A cable reel lays its cable with a carriage that a screw drives along a rod. One of these pieces stands at each end and holds both. Datum: the screw's axis.

- It stands on top of a frame tube, 67.4 below the axis, and lies square to the screw.
- Outside it sits a two-bolt flange bearing for the 20 mm journal: M10 bolts, 90 apart, level with the axis.
- The 20 mm rod ends against its inner face, 62 above the axis, held by an M8 bolt.
- The screw is 25 across and is slid in from one end after the carriage.
- Screw and rod must shift together by 4 each way along the tube, to tension a chain.
- When the carriage meets its end stop, it pushes with up to 1.4 kN along the rod, friction not counted.
- 120 a year.

Everything that this piece holds lies in one plane, so a flat plate will do: 10 mm S235, laser-cut and welded along its foot.

The foot is 130 wide. Above the bearing the plate tapers to a rounded top round the rod's bolt. Two slots for the M10 bolts and one for the M8 bolt each give the 8 mm of chain adjustment. The middle hole is 35, so the 25 mm screw passes with 5 mm all round, enough at either end of the slots.

The end push bends the plate sideways. The weakest section is level with the screw, where hole and slots leave 57 of the 130 mm. There 1.4 kN x 62 = 87 N m on 57 x 10² / 6 = 950 mm³ gives 91 MPa, without counting the bearing's flange. At 6 mm thick it would be over 250 and yield.

CAD program (CadQuery, mm):

```python
"""Guide cheek."""

import math
import cadquery as cq

PLATE = 10
DRUM_X = -2200
ARM_Z = 365
PEDESTAL_H = 100
UCP_H = 42.9
UCFL204 = (113, 60, 90, 12, 12, 25.5, 15, 20, 47, 31, 12.7, 28.2)
DRUM_Z = ARM_Z + PEDESTAL_H + UCP_H
CHAIN_PITCH = 12.7
GUIDE_CHAIN = (15, 45, 88, 192)
TAKE_UP = 8  # travel of the bolts in their slots, which sets the chain's slack


def chain_centres(n1, n2, links, angle):
    """How far apart a chain of so many links holds its sprockets."""
    r1, r2 = (CHAIN_PITCH / 2 / math.sin(math.pi / n) for n in (n1, n2))
    c = links * CHAIN_PITCH / 2
    for _ in range(20):
        a = math.asin((r1 - r2) / c)
        c = (links - n1 * (0.5 + a / math.pi) - n2 * (0.5 - a / math.pi)) * CHAIN_PITCH / 2 / math.cos(a)
    return c


def chain_end(chain):
    return DRUM_X + chain_centres(*chain) * math.cos(math.radians(chain[3])), DRUM_Z + chain_centres(*chain) * math.sin(math.radians(chain[3]))


SCREW_X, SCREW_Z = chain_end(GUIDE_CHAIN)
ROD_UP = 62
CHEEK_W, CHEEK_TOP_R, CHEEK_HOLE = 130, 24, 35
CLEAR = {4: 4.5, 5: 5.5, 6: 6.6, 8: 9, 10: 11, 12: 13.5, 16: 17.5}


def both_sides(corners):
    return corners + [(-u, v) for u, v in reversed(corners)]


foot, top = ARM_Z - SCREW_Z, ROD_UP + CHEEK_TOP_R
plate = (
    cq.Workplane("XY")
    .polyline(both_sides([(CHEEK_W / 2, foot), (CHEEK_W / 2, CHEEK_TOP_R), (CHEEK_TOP_R, top)]))
    .close()
    .extrude(PLATE)
    .edges("|Z")
    .filter(lambda e: e.Center().y > 0)
    .fillet(CHEEK_TOP_R)
    .faces(">Z")
    .workplane(origin=(0, 0, PLATE))
    .hole(CHEEK_HOLE)
    .rarray(UCFL204[2], 1, 2, 1)
    .slot2D(TAKE_UP + CLEAR[10], CLEAR[10])
    .cutThruAll()
    .pushPoints([(0, ROD_UP)])
    .slot2D(TAKE_UP + CLEAR[8], CLEAR[8])
    .cutThruAll()
)

result = plate
```
